Closing the top of a cylinder's hollow rod, this piece carries the swivel bearing of the joint above. 300 a year.

Datum: the rod's top face.
- Rod: 40 mm outside, with an M30 × 1.5 inner thread, 32 mm deep. The rod end is fitted first, and a bush of 40 mm bore and a wiper then slide over both.
- Swivel bearing: inner ring 30 mm bore, 10 mm wide, its lower face 4 mm above the datum. A washer above it, held by one countersunk M8 × 35 screw, must clamp the ring; the screw reaches 15 mm below the datum.
- Tightening: 150 N·m from above, before the bearing is fitted. The same torque tightens the rod's lower thread.
- Loads: up to 8 kN along the axis in an emergency stop, and 590 N sideways at 70 mm above the datum.
- Exposed to indoor air and hands.

The torque has to enter where nothing will stand later, so I put a hexagon socket in the top: 14.1 mm across flats and 10 mm deep, above the M8 thread. A 14 mm key fits it. The wall round its corners is still almost 7 mm thick.

A 38.8 mm head, 4 mm high, seats on the rod's face and carries the bearing. It is smaller than the rod, so bush and wiper slide over it. Above it a 29.99 mm spigot ends 0.3 mm below the top of the bearing ring, so that the washer clamps the ring and not the spigot.

The weakest section is the 27.8 mm relief under the head. The side force gives 590 N × 70 mm = 41 N·m there, about 20 MPa. C45 bar, turned, is ample. The M8 thread goes down to 31 mm from the top, so the screw has more than 15 mm of thread below the socket. Chrome plating keeps rust away.

The part in CadQuery (millimetres):

```python
"""Rod end."""

import math

import cadquery as cq

PITCH = {3: 0.5, 4: 0.7, 5: 0.8, 6: 1, 8: 1.25, 10: 1.5}
LEAD_IN = 0.5  # chamfer of bores and spigots
ROD_D = 40
ROD_END_THREAD = 30
THREAD_L, RELIEF_W, RELIEF_DEPTH = 30, 4, 1.1
ROD_END_HEAD, ROD_END_TAP = 4, 31
ROD_END_SOCKET = dict(flats=14.1, depth=10, drill=14.25, drilled=13)
SWIVEL = dict(bore=30, pitch=42.1, outside=55, width=10, roller=3.8, groove=(2.5, 0.7), hole=1.5, seal=(39.7, 1))  # crossed roller bearing, sealed on both sides
CLAMP_GAP = 0.3


def half_section(*points):
    """The (radius, z) outline of a round piece."""
    return cq.Workplane("XZ").polyline(points).close()


def drilled(depth, size):
    """How deep the tap drill goes for a thread of that depth."""
    return depth + 3 * PITCH[size]


def tapped_hole(body, size, depth):
    """A blind thread in the middle of the top face, with the drill's run-on below it."""
    return (
        body.faces(">Z").workplane().hole(size, depth)
        .faces(">Z").workplane().hole(size - PITCH[size], drilled(depth, size))
    )


ROD_END_SPIGOT = SWIVEL["bore"] - 0.01
ROD_END_TOP = ROD_END_HEAD + SWIVEL["width"] - CLAMP_GAP
ROD_END_D = ROD_D - 1.2  # passes the bush and the wiper


def hex_socket(key, z, depth):
    """A hexagon of that width over flats, from z down, with corners on the x axis."""
    return cq.Workplane("XY", origin=(0, 0, z)).polygon(6, key / math.cos(math.pi / 6)).extrude(-depth)


r, root, head, spigot = ROD_END_THREAD / 2, ROD_END_THREAD / 2 - RELIEF_DEPTH, ROD_END_D / 2, ROD_END_SPIGOT / 2
end = half_section(
    (0, -THREAD_L), (root, -THREAD_L), (r, RELIEF_DEPTH - THREAD_L), (r, -RELIEF_W), (root, -RELIEF_W), (root, 0), (head, 0), (head, ROD_END_HEAD),
    (spigot, ROD_END_HEAD), (spigot, ROD_END_TOP - LEAD_IN), (spigot - LEAD_IN, ROD_END_TOP), (0, ROD_END_TOP),
).revolve(360, (0, 0, 0), (0, 1, 0))
end = tapped_hole(end, 8, ROD_END_TAP)
end = end.faces(">Z").workplane().hole(ROD_END_SOCKET["drill"], ROD_END_SOCKET["drilled"])

result = end.cut(hex_socket(ROD_END_SOCKET["flats"], ROD_END_TOP, ROD_END_SOCKET["depth"]))
```
